A minibus rides on four air springs. Each needs a seat above it, under a frame rail, and one below it, on an axle tube. One part is to serve in both places.

Datum: the spring's centreline.
- Above: steel rail 60 mm wide, centred. Below: square steel axle tube 100 mm wide, centred. Both can be welded.
- Spring head and foot each have two M10 threads, 69 mm either side of the centre, and a central boss 29.6 across and 5 high. The threads lie across the rail above and across the tube below; screws go in from the seat's far side.
- The head also has an air port in a boss 24 across, at 48 mm across the rail and 36 along it. It must be reachable beside the rail.
- Load 23 kN, 2.5 times that over potholes.
- Road spray and salt. 400 a year.

A flat round plate does both jobs, so I cut it by laser from 10 mm S355 and weld it on. At 170 mm across it leaves 10.5 mm of metal outside the screw holes.

The narrow rail is the harder support. With 23 kN spread over the plate, the part beyond the rail's edge carries 6.4 kN at a lever of 23 mm. That is 147 N m over a section 159 x 10 mm: 55 MPa, or 138 in a pothole.

The holes follow the spring: 30 mm in the centre for the boss, two of 11 mm for the screws and one of 26 mm for the air port. The port's hole begins 35 mm from the centreline, 5 mm clear of the rail. The screw heads stand 11 mm clear of the axle tube. Below, the port hole stays empty, which costs less than keeping a second part. But it lies 35 to 61 mm from the tube's centreline, across the tube's edge at 50, and breaks the weld there for 26 mm. Salt water would creep in between plate and tube, so I carry the weld on round the hole's rim where it lies over the tube. It is laid from above, through the hole, and stays below the plate's upper face, on which the spring's foot stands. Paint follows welding.

The part in CadQuery (millimetres):

```python
"""Spring seat."""

import cadquery as cq

SPRING_SEAT_T, SPRING_SCREWS, SPRING_PORT = 10, [(-69, 0), (69, 0)], (-48, 36)  # the air port stands beside the rail
thickness = SPRING_SEAT_T
holes = [(30, [(0, 0)]), (11, SPRING_SCREWS), (26, [SPRING_PORT])]  # on the axle the weld also follows the port hole's rim, over the tube

result = cq.Workplane("XY").circle(170 / 2)
for d, points in holes:
    result = result.pushPoints(points).circle(d / 2)
result = result.extrude(thickness)
```
